- The pad lies between a quadcopter's deck and its strapped-on battery and stops the battery sliding.
- Battery: 60 x 30 x 30 mm, 100 g, so 49 N in a 50 g knock.
- Deck: flat, between two rails 29.2 mm apart that stand 1.6 mm above it. The battery must not rest on the rails.
- From the deck's centre, three openings of 12.6 x 8.8 mm (the long side across) lie at 0 and 13.9 mm fore and aft. They must stay open; a USB plug passes the rear one.
- Screwed covers in the deck begin 17 mm fore and aft of the centre and must stay free.
- Dry use, 0 to 40 °C; 12,000 a year.

Grip and height settle this part. Rubber sheet grips the pack's wrapping, and at 2 mm thick it stands 0.4 mm above the rails. A 1.5 mm sheet would leave the pack resting on them.

The outline is 26 x 31.6 mm. That leaves 1.6 mm to each rail and ends 15.8 mm from the centre, short of the screwed covers. A window matches the middle opening. At each end a notch 14.6 mm wide clears the outer openings by 1 mm a side, so the pad becomes an H with a hole in its bar. About 500 mm² of rubber remains, and 49 N on that is 0.1 MPa.

The sheet is self-adhesive, so it needs no fixing. One stroke of a steel-rule die cuts outline and window together, and the rounded corners suit the bent rule and don't lift easily.

The part in CadQuery (millimetres):

```python
"""Battery pad."""

import cadquery as cq

WINDOW_R = 3
DECK_WINDOW = (12.6, 8.8)
PAD_SIZE, PAD_T, PAD_NOTCH, PAD_WEB = (26, 31.6), 2, 14.6, 17.2


def make_battery_pad():
    window = (
        cq.Workplane("XY")
        .box(*DECK_WINDOW, PAD_T, centered=(True, True, False))
        .edges("|Z")
        .fillet(WINDOW_R)
    )
    return (
        cq.Workplane("XY")
        .box(*PAD_SIZE, PAD_T, centered=(True, True, False))
        .pushPoints([(0, -PAD_SIZE[1] / 2), (0, PAD_SIZE[1] / 2)])
        .rect(PAD_NOTCH, PAD_SIZE[1] - PAD_WEB)
        .cutThruAll()
        .edges("|Z exc (<Y or >Y)")
        .fillet(3.5)
        .edges("|Z and (<Y or >Y)")
        .fillet(1.5)
        .cut(window)
    )


result = make_battery_pad()
```
